For a server cabinet we want a surface that slides out to the front, where a technician can set down a 20 kg unit, possibly right at the front edge. 1,000 a year.

Take the centre of its front edge as origin, y inward, at the mid-height of a 1U space (44.45 mm).

- Ball slides bear on its sides at x = ±207, with M4 screws at y = 40 and 515.
- The slides' support brackets are joined to their rear halves by M4 screws with 7.6 mm heads, at y = 465 and 565. With the shelf in place, these can only be reached from inside, through its sides.
- The rear rails can be as near as 640 mm.
- Warm air should be able to rise through it, and straps should be able to pass through.

The front edge is the hard case. If 200 N stands at its middle and the edge strip carries it alone, the moment is 200 × 414 / 4 = 20.7 N·m. A 24 mm deep folded edge in 1.5 mm sheet, together with the 27 mm of unbroken top behind it, then sees about 90 MPa. That is acceptable for DC01 steel, so all four edges turn down to 24 mm. The slides still need a load test.

The part is punched, folded and powder-coated. It measures 414 mm between the slides and 600 mm deep, which leaves 40 mm at the nearest rear rail setting.

For air and straps, the top has 140 slots of 26 × 6 mm at 40 mm pitch. Each side has 4.5 mm holes for the slide screws and two 9 mm ports at y = 465 and 565. A bracket screw's head passes through these ports, so the joint can be made with the shelf fitted.

The model, in CadQuery:

```python
"""Shelf."""

import cadquery as cq

THICK = 2
MEDIUM = 1.5
RELIEF = 1  # a flange stops this far short of the next bend
CLEAR = {4: 4.5, 5: 5.5, 6: 6.6, 10: 11}
SLIDE_T = 13
SLIDE_OUTSIDE = 222
TRAY_X = SLIDE_OUTSIDE - THICK - SLIDE_T
SHELF_D = 600
SHELF_H = 24
SHELF_PITCH = 40
SHELF_SLOT = (26, 6)
SHELF_SCREWS = (40, 515)
SHELF_X = TRAY_X
EXTENSION_SCREWS = (465, 565)
PORT_D = 9


def between(length, t):
    """Length of a flange between two bends."""
    return length - 2 * (2 * t + RELIEF)


def channel(width, length, height, t):
    """A U of bent sheet along Y, centred on the origin, with its legs pointing down."""
    outside = cq.Workplane("XY").box(width, length, height).edges("|Y and >Z").fillet(2 * t)
    inside = (
        cq.Workplane("XY", origin=(0, 0, -t))
        .box(width - 2 * t, length, height)
        .edges("|Y and >Z")
        .fillet(t)
    )
    return outside.cut(inside)


top = SHELF_H / 2
sides = channel(2 * SHELF_X, between(SHELF_D, MEDIUM), SHELF_H, MEDIUM)
ends = channel(SHELF_D, between(2 * SHELF_X, MEDIUM), SHELF_H, MEDIUM).rotate((0, 0, 0), (0, 0, 1), 90)
shelf = sides.union(ends).translate((0, SHELF_D / 2, 0))

slots = (
    cq.Workplane("XY", origin=(0, SHELF_D / 2, top))
    .rarray(SHELF_PITCH, SHELF_PITCH, 10, 14)
    .slot2D(*SHELF_SLOT, angle=90)
    .extrude(-MEDIUM)
)
screws = (
    cq.Workplane("YZ")
    .pushPoints([(y, 0) for y in SHELF_SCREWS])
    .circle(CLEAR[4] / 2)
    .extrude(SHELF_X, both=True)
)
ports = (
    cq.Workplane("YZ")
    .pushPoints([(y, 0) for y in EXTENSION_SCREWS])
    .circle(PORT_D / 2)
    .extrude(SHELF_X, both=True)
)

result = shelf.cut(slots).cut(screws).cut(ports)
```
